On its way through a tape mounter a 290 mm wide web runs over two guide rollers and must not wander sideways; one of these parts stands at each edge of the web on both rollers, which makes 240 a year. Each roller is an aluminium tube, 30 mm outside and 22 mm inside, that reaches 161 mm to either side of the web's middle, and the last 6 mm of each end hold a ball bearing that must not be squeezed. The part turns with the roller, has to be adjustable along it, and meets only the small sideways share of a web pull of about 10 N.

Edge guides that turn with the roller move at the web's own speed, so they do not scrape the tape's edge as a fixed fence would. Each one is a plain ring, turned and bored from 6061 bar and anodised black.

- **Bore:** 30.05 mm, which slides along the 30 mm tube for setting.
- **Outside:** 42 mm, a wall 6 mm high beside a web only 0.12 mm thick.
- **Width:** 8 mm. Centred 150 mm from the middle, its inner face stands 1 mm off the web's edge and its outer face ends 1 mm before the bearing.
- **Fixing:** one M4 set screw in the middle of the width. It presses on the tube where the wall is 4 mm thick, 5 mm away from the bearing. A 6 mm screw ends level with the ring's outside, so nothing sticks out as it turns.

The rims at both ends have 0.4 mm chamfers, so that they do not cut the tape.

CAD program (CadQuery, mm):

```python
"""Web collar."""

import cadquery as cq

GUIDE_D = 30

bore = GUIDE_D + 0.05
d = 42

collar = (
    cq.Workplane("XY")
    .circle(d / 2)
    .circle(bore / 2)
    .extrude(4, both=True)
    .edges("%CIRCLE")
    .chamfer(0.4)
    .cut(cq.Workplane("YZ").circle(4 / 2).extrude(d))
)

result = collar
```
